We need the member that ties the left and right halves of an exoskeleton's lumbar frame together behind the wearer's back. Thirty a year.

Measure from its middle. A round tube of 25 mm enters from each end, on the common axis, and its inner end stops between 13 and 61 mm from the middle, depending on the width setting. Four shoulder screws, 8 mm in diameter and 35 mm long under the head, run fore and aft at 73 and 105 mm on both sides. They pass through your part and the tubes, and must also clamp a flat 4 mm plate in front and a 3 mm spacer behind.

Each tube brings in up to 57 Nm of twist about the axis, and 91 Nm in a fall. When a helper lifts by the handles, vertical bending stays below 115 Nm. The part is used indoors and wiped with disinfectant.

The tubes have to slide in, and a flat plate has to seat outside, so I take square tube. The 1 1/8 inch size with a 1.6 mm wall leaves 25.4 mm inside for the 25 mm tubes. With plate and spacer the stack is 35.6 mm, just over the screws' 35, so the nuts really clamp and draw the walls onto the tubes.

Bending gives at most 115 Nm / 1,390 mm³ = 83 MPa, and the fore-and-aft holes lie at mid-height, where vertical bending is least. For the twist in a fall, each screw takes 45.5 Nm, about 1,690 N on each wall, or 132 MPa of bearing pressure on 8 by 1.6 mm. Both suit 6061-T6. The holes are reamed, since the screws work as fitted pins.

It is sawn to 240 mm, which leaves 15 mm beyond the outer holes. A 0.4 mm chamfer inside leads the tubes in; outside it breaks the sawn edge. It is painted for the wiping.

The part in build123d (millimetres):

```python
"""Cross beam."""

from build123d import *

SIDES = (1, -1)
BEAM = 1.125 * IN
BEAM_WALL = 1.6
BEAM_R = 3
BEAM_L = 240
BEAM_EDGE = 0.4                                                 # breaks the sawn ends outside, and leads the side bars in
BEAM_BOLTS = (73, 105)
CLOSE_HOLE = 8
CENTRE = [(0, 0)]


def boss(d, z0, z1, spots=CENTRE, on=Plane.XY, mode=Mode.ADD):
    with Locations(*[on.location * Pos(x, y, (z0 + z1) / 2) for x, y in spots]):
        Cylinder(d / 2, abs(z1 - z0), mode=mode)


def bore(d, z0, z1, spots=CENTRE, on=Plane.XY):
    boss(d, z0, z1, spots, on, Mode.SUBTRACT)


BACK_BOLTS = [(side * u, 0) for side in SIDES for u in BEAM_BOLTS]

with BuildPart() as beam:
    with BuildSketch(Plane.YZ):
        RectangleRounded(BEAM, BEAM, BEAM_R)
        RectangleRounded(BEAM - 2 * BEAM_WALL, BEAM - 2 * BEAM_WALL, BEAM_R - BEAM_WALL, mode=Mode.SUBTRACT)
    extrude(amount=BEAM_L / 2, both=True)
    chamfer(beam.faces().filter_by(Axis.X).edges(), BEAM_EDGE)
    bore(CLOSE_HOLE, -BEAM, BEAM, BACK_BOLTS)       # the bolts carry the hip torque as fitted pins, and draw the walls onto the side bars

result = beam.part
```
